In dusty shops the wheels of a linear axis need a shield along each side of the carriage. Take the carriage's centre line and its top face as datum. The plate's edge is at 76 mm; it is 152 mm long and 19 mm thick, with two M4 threads 105 mm apart, 10.5 mm down. The wheels reach out to 70 mm, and their lowest parts, between 41 and 62 mm out, hang 63.5 mm down. The fixed rod holder is 59.5 mm down as far as 28.5 mm out, then slopes up to 57.7 mm down at its tip, 32.3 mm out, and must pass freely. Plates 5 mm thick close both ends with M3 screws at 79 mm out and 4.5 mm down, and at 77 and 33.5 mm out, both 63.5 mm down. The floor is 81 mm down and the width limit 95 mm out. It bears no load beyond knocks; 400 a year.

One section serves the whole length, so I extrude it in 6063 and saw it to the plate's 152 mm. A thick bar at the top, 16 mm high and 7.5 mm wide, lies against the plate's edge and has room for counterbored M4 heads. From it a wall, 4.5 mm thick at first and 2.5 mm lower down, drops outside the wheels and turns inward beneath them.

The floor's upper face is 65 mm down, 1.5 mm below the lowest wheel parts. It ends 29.5 mm from the centre line, where it clears the rod holder by 1.3 mm: close enough to keep coarse chips out, without rubbing. Dust and finer chips can still get in there.

A 2.5 mm wall can't take M3 threads in its end, so the floor has a bead 7 mm high at each edge. These and the top bar are tapped 8 mm deep at both ends for the end plates. The inner corners are rounded to 2 mm.

CAD program (CadQuery, mm):

```python
"""Side cover, drawn on the right: x runs out from the carriage's centre line, y up from the floor,
81 mm below the carriage's top face, and z along the cover from its middle."""

import cadquery as cq

PITCH = {3: 0.5, 4: 0.7, 5: 0.8, 6: 1.0}
CLEARANCE = {3: 3.4, 4: 4.5, 5: 5.5, 6: 6.6}
COUNTERBORE = {4: 7.5, 5: 10, 6: 11}  # for ISO 4762
DRILL_PAST = 2.5  # core hole beyond a blind thread
LEAD_IN = 0.5
PLATE, PLATE_T, PLATE_Z = 152, 19, 62
WHEEL_BASE = 105
EDGE_HOLE_Z = 8.5
COVER_W, COVER_LOW_W, COVER_Z, COVER_STEP_Z, COVER_GAP = 167, 163, 13.5, 49, 59
COVER_WALL, COVER_BAR_H, COVER_BEAD_W, COVER_BEAD_H = 2.5, 16, 9, 7
COVER_SCREWS = ((79, 76.5), (77, 17.5), (33.5, 17.5))  # x, y
COVER_SINK, COVER_THREAD = 4.5, 8
PLATE_TOP = PLATE_Z + PLATE_T


def tapped_hole(points, d, depth):
    """A blind thread with its core hole."""
    return points.cboreHole(d - PITCH[d], d, depth, depth + DRILL_PAST)


def cover_outline():
    """The outside of the section, from its inner edge under the rod holder up to the top."""
    step = (COVER_W - COVER_LOW_W) / 2
    return [(COVER_GAP / 2, COVER_Z), (COVER_LOW_W / 2, COVER_Z), (COVER_LOW_W / 2, COVER_STEP_Z - step),
            (COVER_W / 2, COVER_STEP_Z), (COVER_W / 2, PLATE_TOP)]


def side_cover_half():
    """The bare profile, from the middle of the cover to its end."""
    wall, floor, bead = COVER_LOW_W / 2 - COVER_WALL, COVER_Z + COVER_WALL, COVER_Z + COVER_BEAD_H
    outer_bead, inner_bead = COVER_LOW_W / 2 - COVER_BEAD_W, COVER_GAP / 2 + COVER_BEAD_W
    inside = [(wall, PLATE_TOP - COVER_BAR_H), (wall, bead), (outer_bead, bead), (outer_bead, floor), (inner_bead, floor)]
    return (
        cq.Workplane("XY")
        .polyline([*cover_outline(), (PLATE / 2, PLATE_TOP), (PLATE / 2, PLATE_TOP - COVER_BAR_H), *inside,
                   (inner_bead, bead), (COVER_GAP / 2, bead)])
        .close()
        .extrude(PLATE / 2)
        .edges("|Z")
        .filter(lambda e: (round(e.Center().x, 2), round(e.Center().y, 2)) in inside)
        .fillet(COVER_WALL - LEAD_IN)
    )


part = side_cover_half()
part = (
    part.copyWorkplane(cq.Workplane("YZ", origin=(COVER_W / 2, PLATE_Z + EDGE_HOLE_Z, 0)))
    .pushPoints([(0, WHEEL_BASE / 2)])
    .cboreHole(CLEARANCE[4], COUNTERBORE[4], COVER_SINK, (COVER_W - PLATE) / 2)
)
end = part.copyWorkplane(cq.Workplane("XY", origin=(0, 0, PLATE / 2)))
part = tapped_hole(end.pushPoints(COVER_SCREWS), 3, COVER_THREAD)

# both ends are alike
result = part.mirror("XY", union=True)
```
